- Turns a breaker's output shaft 30° to close its poles.
- Datum: shaft axis, x to the right, angles from the rear upward, breaker open. Closing lowers the angles.
- Shaft: hexagon 21 mm across flats, x = -10 to 45.3.
- Cam: x = -2 to 10. It lifts a 13 mm wide roller on a 12 mm pin at 52 mm radius, 86°.
- The same pin carries a pawl from x = 24.5 to 34.5, loaded with 3.1 kN at rest and with 10 to 17 kN as the crank lands on it; an 8 mm stop pin for it sits at 32 mm, 86°.
- Pole link: 12 mm pin at 40 mm, 15°, left of the cam; 2.5 kN.
- Damper: a 19 mm cap at x = 16, 54 mm behind the axis, its face 14 mm above it; about 3 kN.
- Keep clear of a 13 mm stud left of the cam, 14 mm in front and 40 mm above.
- 10,000 operations; 1,500 a year.

Four loads meet on one hub in different planes. Milling that from solid wastes most of the block, so the crank is investment cast in 42CrMo4 and machined at its seats.

Two cheeks straddle the cam, 14 mm apart, and hold the roller's pin at both ends. The left one is 7 mm thick and carries the pole link's eye: 2,500 / (12 × 7) = 30 MPa. The right one is 12 mm thick, because it takes the pawl's overhung load, its stop pin and the damper's blow. The landing is the worst of these: 17 kN at the pawl's middle, 36 mm from the left cheek's, load the right cheek, 23.5 mm from it, with 17 × 36 / 23.5 = 26 kN. The pawl's thrust passes 42 mm from the shaft axis, so its lever at the hub's edge is (52 - 16) × 42 / 52 = 29 mm, and the cheek, 30 mm wide there, bends with 26,000 × 29 / (12 × 30² / 6) = 420 MPa; the pull along the arm adds 40 MPa. The left cheek is loaded the other way, with 26 - 17 = 9 kN, and is stressed higher still. Its arm leaves the hub 17 mm from the axis, 20.5 mm wide and at 46° to the thrust, so the lever there is 42 - 17 × sin 46° = 30 mm, and it bends with 9,000 × 30 / (7 × 20.5² / 6) = 550 MPa; the push along the arm adds 40 MPa. The casting is therefore quenched and tempered to a yield strength of at least 700 MPa, against 590 MPa at the hardest landing. The damper meets a rounded nose of 10 mm radius, which rolls and slides on the cap as the crank turns.

A straight left arm would touch the stud, so it bends to the rear round it. A raised pad, 18 mm across, faces the pawl. The 32 mm hub runs the hexagon's full length, and the hexagon's corners have 0.6 mm radii.

The part in build123d (millimetres):

```python
"""Output crank."""

import math
from build123d import *

def polar(centre, radius, angle):
    return (centre[0] + radius * math.cos(math.radians(angle)), centre[1] + radius * math.sin(math.radians(angle)))


def heading(start, end):
    return math.degrees(math.atan2(end[1] - start[1], end[0] - start[0]))


def about(centre, place):
    """A place, counted from a pivot."""
    return (place[0] - centre[0], place[1] - centre[1])


def meet(a, from_a, b, from_b):
    """The place at these distances from a and b, to the left of the way from a to b."""
    apart = math.dist(a, b)
    return polar(a, from_a, heading(a, b) + math.degrees(math.acos((from_a**2 + apart**2 - from_b**2) / (2 * from_a * apart))))


def width(span):
    return span[1] - span[0]


AXIS = (0, 0)
UNDERSIZE = 0.02  # off the bore that takes a dowel or a ball bearing
END_PLAY = 0.2
CAST_FILLET = 0.8
INNER = 47.5
HOUSING_FLANGE = (36, 2)
HOUSING_X = INNER - HOUSING_FLANGE[1]
MAIN = (60, 134)
ROD = (67, 381)
DEAD_CENTRE = heading(MAIN, ROD)
DRIVE_HEX = 21
DRIVE_HEX_R = 0.6
CAM_X = (-2, 10)
CAM_BASE = 20
HOLLOW_R = 4.5
OUTPUT = (86, 67)
FOLLOWER_ARM, FOLLOWER_D, FOLLOWER_PIN, FOLLOWER_EYE, CAM_GAP = 52, 22, 12, 10, 2
FOLLOWER = meet(MAIN, CAM_BASE + CAM_GAP + FOLLOWER_D / 2, OUTPUT, FOLLOWER_ARM)
OPEN_ANGLE = heading(OUTPUT, FOLLOWER)
OUTPUT_HUB_D = 32
OUTPUT_X = (-10, HOUSING_X - END_PLAY)
FORK_X = (CAM_X[0] - 1, CAM_X[1] + 1)
POLE_ARM, POLE_ANGLE, POLE_EYE, POLE_BOSS_R = 40, 15, 12, 11  # the eye takes the pin of the breaker's pole link
DAMPER_NOSE = polar(OUTPUT, 56, 4)
NOSE_R = 10
NOSE_ROOT_R = 11
HOLD_PAWL_X = 24.5
PAWL_PAD_D, PAWL_PAD_X = 18, (HOLD_PAWL_X - 1.5, HOLD_PAWL_X - END_PLAY)
HEEL_PIN = polar(OUTPUT, 32, OPEN_ANGLE)
HEEL_PIN_D = 8


def side(x=0):
    return Plane.YZ.offset(x)


def boss(d, span, *places, mode=Mode.ADD):
    with BuildSketch(side(span[0])) as circles:
        with Locations(*(places or [AXIS])):
            Circle(d / 2)
    extrude(circles.sketch, amount=width(span), mode=mode)


def bore(d, span, *places):
    boss(d, span, *places, mode=Mode.SUBTRACT)


def hexagon(flats, span, mode=Mode.ADD, angle=DEAD_CENTRE, corner=0):
    with BuildSketch(side(span[0])) as section:
        RegularPolygon(flats / 2, 6, major_radius=False, rotation=angle)
        if corner:
            fillet(section.vertices(), corner)
    extrude(section.sketch, amount=width(span), mode=mode)


def rims(piece, d, *faces):
    """The round edges of this diameter at these x."""
    return piece.edges().filter_by(GeomType.CIRCLE).filter_by(lambda edge: any(math.dist((2 * edge.radius, edge.arc_center.X), (d, x)) < 0.001 for x in faces))


def web(*circles, plane=Plane.XY):
    """The outline of a lever: each circle, a place and a radius, is joined to the next by tangents."""
    with BuildSketch(plane) as outline:
        for place, radius in circles:
            with Locations(place):
                Circle(radius)
        for (a, ra), (b, rb) in zip(circles, circles[1:]):
            way, spread = heading(a, b), math.degrees(math.acos((ra - rb) / math.dist(a, b)))
            Polygon(polar(a, ra, way - spread), polar(b, rb, way - spread), polar(b, rb, way + spread), polar(a, ra, way + spread), align=None)
    return outline.sketch


def round_hollows(outline, radius):
    """Fillets the inside corners of a sketch."""
    face = outline.sketch_local.face()
    hollows = [corner for corner in outline.vertices() if sum(face.is_inside(polar((corner.X, corner.Y), 0.1, angle)) for angle in range(0, 360, 5)) > 37]
    fillet(hollows, radius)


hub, roller, eye = (AXIS, OUTPUT_HUB_D / 2 + 1), about(OUTPUT, FOLLOWER), polar(AXIS, POLE_ARM, POLE_ANGLE)
with BuildPart() as crank:
    boss(OUTPUT_HUB_D, OUTPUT_X)
    with BuildSketch(side(OUTPUT_X[0])) as arms:
        add(web((AXIS, 12), (polar(AXIS, 38, OPEN_ANGLE - 8), 8), (roller, FOLLOWER_EYE)))  # cranked round the cam's stud
        add(web(hub, (eye, POLE_BOSS_R)))
        round_hollows(arms, 3)
    extrude(amount=FORK_X[0] - OUTPUT_X[0])
    with BuildSketch(side(FORK_X[1])) as arms:
        add(web(hub, (roller, FOLLOWER_EYE)))
        add(web((AXIS, NOSE_ROOT_R), (about(OUTPUT, DAMPER_NOSE), NOSE_R)))
        round_hollows(arms, HOLLOW_R)
    extrude(amount=PAWL_PAD_X[0] - FORK_X[1])
    fillet(rims(crank, OUTPUT_HUB_D, *FORK_X, PAWL_PAD_X[0]), CAST_FILLET)
    boss(PAWL_PAD_D, PAWL_PAD_X, roller)
    hexagon(DRIVE_HEX, OUTPUT_X, Mode.SUBTRACT, 0, DRIVE_HEX_R)
    bore(FOLLOWER_PIN, OUTPUT_X, roller)
    bore(POLE_EYE, (OUTPUT_X[0], FORK_X[0]), eye)
    bore(HEEL_PIN_D - UNDERSIZE, (FORK_X[1], PAWL_PAD_X[0]), about(OUTPUT, HEEL_PIN))

result = crank.part
```
